All the power electronics of a field robot should sit on one panel that is lowered into the body from above. There are 17 units on bases with two 4 mm thick screw ears each, for M4, their holes on the middle line and 7 mm from each end, and one circuit board on four M3 spacers at 130 x 60. Together they cover 0.16 m² and weigh about 8 kg. The largest is 220 x 130. Motor drivers and converters shed heat through their bases.

From the middle of the body, two cross rails of 40 mm square tube lie at x = ±157, with M5 threads in their tops at y = ±312. Stay within x = ±187, where the battery begins, and y = ±465. Cables need lanes between the units. The space is closed and dry, but the robot shakes all day. We build 30 a year.

The units cover 0.16 m². A plate of 354 x 880 has 0.31, so about half is left for cable lanes and tools. Its 354 mm also ends flush with the outer edges of the two rails, so it is carried along both long sides.

I choose 5 mm aluminium. It spreads the heat of drivers and converters, and it is thick enough to tap: through the 4 mm ears, M4 x 8 screws get over five turns. So the 34 unit screws and four board spacers go straight into the plate, with no loose nuts underneath that could shake off where nobody can reach them. At 4.2 kg it is easily lowered in by hand.

The outline and the four 5.5 mm fixing holes are laser cut. The threads are drilled and tapped in a jig. It stays flat and uncoated, since the space is dry and the units' bases then sit on bare metal. Paint would hinder the heat a little there, though it would help the free surface to radiate.

The model, in build123d:

```python
"""Electrics panel."""

from build123d import *

CLEAR = {3: 3.4, 4: 4.5, 5: 5.5, 6: 6.6, 8: 9, 10: 11}
CROSS_X = 157
PANEL, PANEL_SCREW_Y = (354, 880, 5), 312
DRIVER, MODULE_CONVERTER, CONTROL_CONVERTER, CONTROLLER = (150, 95, 45), (220, 130, 60), (120, 70, 35), (150, 110, 40)
CONTACTOR = (90, 55, 72)
FUSE_HOLDER = (120, 40, 36)
BRANCH_FUSE = (84, 26, 26)
BUS_BAR = (150, 28, 26)
EAR = 14
DRIVER_AT = [(x, y) for y in (-378, 378) for x in (-90, 90)]
MODULE_CONVERTER_AT, CONTROL_CONVERTER_AT, CONTROLLER_AT = (-50, -235), (-95, 235), (85, 235)
CONTACTORS_AT, FUSE_AT, BUS_AT, STOP_BOARD_AT = ((-110, -120), (-110, -40)), (-100, 60), ((70, -90), (70, -30)), (85, 90)
PRECHARGE, PRECHARGE_AT, SAFETY_RELAY, SAFETY_RELAY_AT = (100, 30, 28), (0, 19), (130, 46, 60), (-90, 135)
CONTROL_FUSE_AT, MODULE_FUSE_AT, CHARGE_FUSE_AT = (-110, 5), (70, -140), (-19, -140)
STOP_BOARD_HOLES = (130, 60)
TOP = (Align.CENTER, Align.CENTER, Align.MAX)
X, Y, Z = Vector(1, 0, 0), Vector(0, 1, 0), Vector(0, 0, 1)


def corners_of(x, y):
    return [(i * x, j * y) for j in (-1, 1) for i in (-1, 1)]


def facing(at, way):
    """The plane of a face that looks this way; its axes are the two others, in the order x, y, z."""
    way = Vector(way)
    return Vector(at), way, [v for v in (X, Y, Z) if abs(v.dot(way)) < 0.5]


def spots_on(face, spots):
    at, way, (u, v) = face
    return [Plane(at + u * a + v * b, z_dir=way).location for a, b in spots]


def drill(face, spots, d, depth):
    with Locations(*spots_on(face, spots)):
        Cylinder(d / 2, depth, align=TOP, mode=Mode.SUBTRACT)


def up(z=0):
    return facing((0, 0, z), Z)


UNITS_ON_PANEL = [*((DRIVER, at) for at in DRIVER_AT), (MODULE_CONVERTER, MODULE_CONVERTER_AT), (CONTROL_CONVERTER, CONTROL_CONVERTER_AT), (CONTROLLER, CONTROLLER_AT), (FUSE_HOLDER, FUSE_AT), *((BUS_BAR, at) for at in BUS_AT)]
UNITS_ON_PANEL += [*((BRANCH_FUSE, at) for at in (CONTROL_FUSE_AT, MODULE_FUSE_AT, CHARGE_FUSE_AT)), *((CONTACTOR, at) for at in CONTACTORS_AT), (PRECHARGE, PRECHARGE_AT), (SAFETY_RELAY, SAFETY_RELAY_AT)]


def ears(size, at=(0, 0)):
    return [(at[0] + side * (size[0] - EAR) / 2, at[1]) for side in (-1, 1)]


def board_holes(pitch, at=(0, 0)):
    return [(at[0] + x, at[1] + y) for x, y in corners_of(pitch[0] / 2, pitch[1] / 2)]


with BuildPart() as p:
    with BuildSketch():
        RectangleRounded(PANEL[0], PANEL[1], 8)
    extrude(amount=PANEL[2])
    drill(up(PANEL[2]), corners_of(CROSS_X, PANEL_SCREW_Y), CLEAR[5], PANEL[2])
    drill(up(PANEL[2]), [spot for size, at in UNITS_ON_PANEL for spot in ears(size, at)], 4, PANEL[2])
    drill(up(PANEL[2]), board_holes(STOP_BOARD_HOLES, STOP_BOARD_AT), 3, PANEL[2])

result = p.part
```
